Front plate of a wafer dryer's bowl, leaning back 10°. It carries the door and the operator's controls.

- Datum: bowl axis on the plate's front; x right, v up along the plate, in mm.
- Bowl rim: 298 outside, passes through and is joined for good.
- Cabinet opening: 177 to each side, 176 above, 197 below. The bowl rides on rubber mounts, so keep at least 1 mm clear all round.
- Two hinge blocks at (-164, ±77), each held by an M5 screw from behind. The door weighs 3 kg, with its centre 164 from the hinge axis.
- Snap-in lamps of 8 at (-155, 167.5), (-155, 151.5), (-155, 135.5) and (-116, 167.5).
- Push buttons with 19 barrels at (±146, -155).
- Door sensor M5 at (156.5, 63), with its own nut.
- Gas elbow at (-141, -93): M5 stud, 4 long, without a nut.
- Drips of deionized water and dilute peroxide.
- 200 a year.

Everything here is a hole in a flat plate, so it is laser-cut from brushed sheet and needs no bend. 316L stands the water and peroxide, and welds to the rim.

The plate is 351 x 370 mm. That leaves 1.5 mm to the cabinet at each side and at least 1 mm above and below, so the bowl can move on its mounts without touching.

The sheet is 4 mm thick because the gas elbow has no nut: the plate itself is tapped M5, and 4 mm gives five turns of 0.8 mm pitch. The same thickness carries the door easily. Opened square to the plate, the door loads the hinge with 30 N x 0.164 m = 5 N m.

The central hole is 298.2 mm, 0.1 mm clear of the rim all round for the weld. Beside it 26 mm of plate remains at each side. Lamps, buttons, sensor and hinge screws get plain holes of 8, 19.3, 5.2 and 5.5 mm.

CAD program (OpenSCAD, mm):

```openscad
// Faceplate.

$fn = 96;

CLEAR_5 = 5.5;
FACE_X = 175.5;
FACE_V0 = -195;
FACE_V1 = 175;
FACE_T = 4;
LAMPS_AT = [[-155, 167.5], [-155, 151.5], [-155, 135.5], [-116, 167.5]];
LAMP_D = 8;
BUTTON_X = 146;
BUTTON_V = -155;
BUTTON_D = 19;
SENSOR_AT = [156.5, 63];
SENSOR_D = 5;
RIM_R = 149;
SEAL_PORT_AT = [-141, -93];
HINGE_X = -164;
HINGE_W = 13;
HINGE_V = 70.5;
SIDES = [-1, 1];

BUTTONS = [for (s = SIDES) [s * BUTTON_X, BUTTON_V]];
HINGE_BLOCKS = [for (s = SIDES) [HINGE_X, s * (HINGE_V + HINGE_W / 2)]];

// Round holes of diameter d at each seat.
module drill(seats, d) {
    for (at = seats)
        translate(at) circle(d = d);
}

module rounded_rectangle(w, h, r) {
    offset(r = r) square([w - 2 * r, h - 2 * r], center = true);
}

translate([0, 0, -FACE_T])
    linear_extrude(height = FACE_T)
        difference() {
            translate([0, (FACE_V0 + FACE_V1) / 2])
                rounded_rectangle(2 * FACE_X, FACE_V1 - FACE_V0, r = 2);
            circle(r = RIM_R + 0.1, $fn = 360);
            drill(LAMPS_AT, LAMP_D);
            drill(BUTTONS, BUTTON_D + 0.3);
            drill(HINGE_BLOCKS, CLEAR_5);
            drill([SENSOR_AT], SENSOR_D + 0.2);
            drill([SEAL_PORT_AT], 5);
        }
```
